Guards the two output terminals on top of a current transformer. Datum: middle of the case's top ridge, y toward the rear.

- Terminals at x = ±16. Screw heads reach 8.5 mm up, 11.5 with a wire under them.
- Push-on links reach back to y = 26, less than 7 mm high, and stay on under the cover.
- Meter wires up to 6 mm² leave at the front, link wires at the rear. Unused openings stay shut.
- No 12 mm finger may get in, with any opening in use.
- The connections must be visible from outside.
- The case top falls 1° to front and rear and ends at y = ±30. Two barriers on it, outer faces at x = ±22.75, run from y = -15.5 to 15.5, 7.5 high.
- An M4 nut sits under the case top at the datum.
- V-0 plastic, air to 50 °C, 6,000 a year.

Visible connections and V-0 point to clear flame-retardant polycarbonate, injection moulded in a polished tool.

The main box is 54 x 36 x 15 mm with 2 mm walls, which clears the raised screws. A lower hood, 10.5 high, runs back to y = 28.5 over the links. The box's front and rear walls fit over the barriers with 0.5 mm of play at the foot, 0.3 at the barriers' tops, and so locate the cover.

One M4 screw goes down the middle. A tube round it stands on the case and takes the screw's force, so the top does not bow.

Three knock-outs in front are 9.5 wide and 9 high, two behind are 6 by 7.5; none passes a 12 mm finger when open. Each is a tongue 1.1 thick at the foot and 1.4 at the top, slit about 1 mm wide down both sides and joined at the top, so it bends and snaps off. A thin tear line all round would be hard to fill in the mould. The rim is cut to the 1° slopes of the case.

CAD program (build123d, mm):

```python
"""Cover; z = 0 lies 0.52 below the case's top ridge, level with the ends of the case top at y = ±30."""

from functools import cache
from math import radians, tan
from build123d import *

HALF = 30
DRAFT, RIB_DRAFT = 1, 0.5
M4_CLEAR = 4.5
TERMINAL_X = 16
COVER_W, COVER_D, COVER_H, COVER_R, COVER_EDGE, COVER_DRAFT = 54, 36, 15, 3.5, 2.5, 1.5
ARCH_W, ARCH_H, ARCH_R, ARCH_FOOT = 9.5, 9, 3.5, 1.5
COVER_T, TUBE_D = 2, 8.5
ARCH_WEB, ARCH_SLIT = 1.1, 1  # a tear line would not fill, so the knock-outs are slit down their sides
HOOD_W, HOOD_REACH, HOOD_H = 46, 28.5, 10.5  # shrouds push-on receptacles up to 21 long
PORT_W, PORT_H, PORT_R = 6, 7.5, 2.5  # pass their wires but no finger
SLOPE = tan(radians(DRAFT))
RIDGE = HALF * SLOPE  # the draft makes the top of the case highest at the seam


@cache
def cover_body(inset):
    """The box and the lower hood behind it; with an inset, the room in them."""
    with BuildPart() as part:
        for width, depth, height, y in ((COVER_W, COVER_D, COVER_H, 0), (HOOD_W, HOOD_REACH, HOOD_H, HOOD_REACH / 2)):
            with BuildPart() as box:
                with BuildSketch(Pos(0, y)):
                    RectangleRounded(width - 2 * inset, depth - 2 * inset, COVER_R - inset)
                extrude(amount=height - inset, taper=COVER_DRAFT)
                fillet(box.faces().sort_by(Axis.Z)[-1].edges(), COVER_EDGE - inset)
    return part.part


def knockouts(reach):
    """Arched recesses with flared feet; the thin tongue in each is slit down both sides, and breaks off for a wire."""
    with BuildPart() as part:
        for turn, wall, count, width, height, radius in ((0, COVER_D / 2, 3, ARCH_W, ARCH_H, ARCH_R), (180, HOOD_REACH, 2, PORT_W, PORT_H, PORT_R)):
            web = Rot(0, 0, turn) * Pos(0, COVER_T - ARCH_WEB - wall, 0) * Rot(90 + RIB_DRAFT, 0, 0)
            places = [Plane(web * spot) for spot in GridLocations(2 * TERMINAL_X / (count - 1), 0, count, 1)]
            with BuildSketch(*places) as arch:
                Trapezoid(width, height, 90 - COVER_DRAFT, align=(Align.CENTER, Align.MIN))
                fillet(arch.vertices().group_by(Axis.Y)[-1], radius)
                Rectangle(width + 2 * ARCH_FOOT, ARCH_FOOT, align=(Align.CENTER, Align.MAX))
                fillet(arch.vertices().sort_by_distance((0, 0))[:2], ARCH_FOOT)
            extrude(amount=reach)
            with BuildSketch(*places):
                add(arch.sketch_local)
                Trapezoid(width - 2 * ARCH_SLIT, 2 * height, 90 - RIB_DRAFT, rotation=180, mode=Mode.SUBTRACT)
            extrude(amount=-COVER_T)
    return part.part


@cache
def make_cover():
    with BuildPart() as part:
        add(cover_body(0))
        add(cover_body(COVER_T), mode=Mode.SUBTRACT)
        # Tube that carries the screw's force down to the case
        with BuildSketch(Plane.XY.offset(COVER_H - COVER_T)):
            Circle(TUBE_D / 2)
        extrude(amount=COVER_T - COVER_H, taper=DRAFT)
        fillet(part.edges(Select.LAST).group_by(Axis.Z)[-1], COVER_T / 3)
        with BuildSketch():
            Circle(M4_CLEAR / 2 + SLOPE * COVER_H / 2)
        extrude(amount=COVER_H, taper=RIB_DRAFT, mode=Mode.SUBTRACT)
        add(knockouts(COVER_T), mode=Mode.SUBTRACT)
        # The rim follows the top of the case
        with BuildSketch(Plane.YZ):
            Polygon((-HALF, 0), (HALF, 0), (0, RIDGE), align=None)
        extrude(amount=COVER_W, both=True, mode=Mode.SUBTRACT)
    return part.part


result = make_cover()
```
